A pump's crankcase breathes through a small hole in the top of its oil filler cap, and the cranks, which turn lower down and 73.5 mm behind the filler hole, throw oil up at it on a slant. We need something inside the cap that lets air out, stops the splash and lets caught oil run back.

The cap is polypropylene. From its sealing face, its hollow shank reaches 11 mm down. The shank's bore is 17.7 to 17.9 mm wide up to a ledge 8 mm below that face, and 16.5 mm above it. The part must stay in the cap for good when the owner unscrews it, through a threaded hole of 20.5 mm core diameter. Oil is hot, and the only load is splash. One per pump, 8,000 a year.

It must become one with a polypropylene cap, so I mould it in PP as well and weld it in. There is then no clip to fall into the oil.

A disc of 17.5 mm, 1.5 mm thick, sits against the ledge and closes the shank. From it hangs a hollow snout, 14 mm long, tapering from 10.5 to 7 mm, so it passes the filler hole with room. Its tip is closed, which blocks the way straight up to the breather. Air enters through two slits in its sides instead, and oil that gets in runs down the cone and out of the same slits. Beside the tip, each slit leaves a window open from below, about 2.6 mm long and 1.5 to 2 mm wide. A stray drop that rises 5 to 15° off plumb can still reach the breather through it; oil straight from the cranks comes in flatter, at 30° or more, and can't.

The slits are 1.5 mm wide at the bottom and 2.1 mm at the top, and they run up through the disc. One core therefore forms the hollow and both slits, and draws straight out without slides.

The model, in FreeCAD:

```python
"""Filler baffle. Keeps splashed oil from the cap's breather; air passes, and oil drains back, through two slits.

z = 0 is the disc's top, at the cap's ledge, 8 mm below the cap's sealing face; the snout points down.
"""

import FreeCAD as App
import Part
from FreeCAD import Vector

BAFFLE_D = 17.5
BAFFLE_T = 1.5
SNOUT = (10.5, 7, 14)
SNOUT_SLIT = 1.5

root, tip, length = SNOUT

BAFFLE_OUTSIDE = [
    (BAFFLE_D / 2, 0),
    (BAFFLE_D / 2, -BAFFLE_T),
    (root / 2, -BAFFLE_T),
    (tip / 2, -BAFFLE_T - length),
    (0, -BAFFLE_T - length),
]
BAFFLE_INSIDE = [
    (0, -length),
    (tip / 2 - BAFFLE_T + 0.2, -length),
    (root / 2 - BAFFLE_T + 0.2, 0),
]


def circles(shape, radius):
    return [
        e for e in shape.Edges
        if isinstance(e.Curve, Part.Circle) and abs(e.Curve.Radius - radius) < 1e-4
    ]


def rectangle(size_x, size_y, z):
    x, y = size_x / 2, size_y / 2
    return Part.makePolygon(
        [Vector(-x, -y, z), Vector(x, -y, z), Vector(x, y, z), Vector(-x, y, z), Vector(-x, -y, z)]
    )


points = [Vector(x, 0, z) for x, z in BAFFLE_OUTSIDE + BAFFLE_INSIDE]
profile = Part.Face(Part.makePolygon(points + points[:1]))
part = profile.revolve(Vector(0, 0, 0), Vector(0, 0, 1), 360)
part = part.makeFillet(0.8, circles(part, root / 2))
part = part.makeFillet(1, circles(part, tip / 2))

slits = Part.makeLoft(
    [
        rectangle(root + 1.6, SNOUT_SLIT, -length),
        rectangle(root + 2.2, SNOUT_SLIT + 0.6, 0),
    ],
    True,
)

result = part.cut(slits).removeSplitter()
Part.show(result)
```
